In a diaphragm valve, a loose button passes the closing force from the actuator's stem to two thin metal diaphragms. It must not mark them.

Heights are from the seat's sealing face, leaving out the diaphragms' 0.2 mm.
1. The button slides 0.4 mm in a steel ring with an 8 mm bore, whose top is at 4.0 mm.
2. The stem's flat end, 5.3 mm across in an air valve and 3 mm in a hand valve, must meet the button at 4.15 mm when shut.
3. Below the diaphragms is a plastic seat with a 4.4 mm bore and a flat land out to 5.4 mm. Closing should start at the edge of the bore.
4. The air actuator pushes with up to 195 N. A hand valve's M10 x 1 screw, turned by an 18 mm handle, can push harder, until its shoulder meets the ring 0.25 mm past shut.
5. Height over the pressing face is held to 0.02 mm, as it sets the stroke.
6. It works dry at -10 to 60 °C, outside the gas.

Plan for 9,000 a year.

A flat face would bend the diaphragms sharply at its rim, so the lower face is a crown of 40 mm radius. It dips 0.06 mm into the seat's bore and first presses at the 4.4 mm edge. At the outside of the land the gap is then only 0.03 mm, which the soft seat takes up under load.

PEEK is softer than the steel diaphragms and doesn't scratch them. At 195 N the seat's 7.7 mm² land loads it with 25 MPa, about a quarter of its strength. Over the air valve's 22 mm² stem end it shortens by about 0.01 mm.

A hand valve is harder on it. With a friction of 0.15, 0.5 N·m on the handle gives about 450 N, or 64 MPa under the nose's 7.1 mm², nearly two thirds of PEEK's strength. About 0.8 N·m would reach all of it, unless the shoulder meets the ring first. So a hand valve must be turned hard to its stop, and the button looked at for a dent, before the batch is made.

The diameter is 7.92 mm, which leaves 0.08 mm of play in the ring. Warming by 40 °C takes up about 0.01 mm of it, so the button stays free. Its top stands 0.15 mm above the ring when shut. A small chamfer runs round the top edge.

It is a simple round piece, turned from rod.

The model, in build123d:

```python
"""Button. Its crown first loads the edge of the seat's bore, at z = 0."""

from build123d import *

THROAT = 4.4
CROWN_R = 40
BUTTON_D = 8
BUTTON_H = 4.15
PLAY = 0.08

r, tip = (BUTTON_D - PLAY) / 2, -THROAT ** 2 / (8 * CROWN_R)
edge = (r, tip + r ** 2 / (2 * CROWN_R))
with BuildPart() as button:
    with BuildSketch(Plane.XZ):
        with BuildLine():
            TangentArc((0, tip), edge, tangent=(1, 0))
            Polyline(edge, (r, BUTTON_H - 0.3), (r - 0.3, BUTTON_H), (0, BUTTON_H), (0, tip))
        make_face()
    revolve()

result = button.part
```
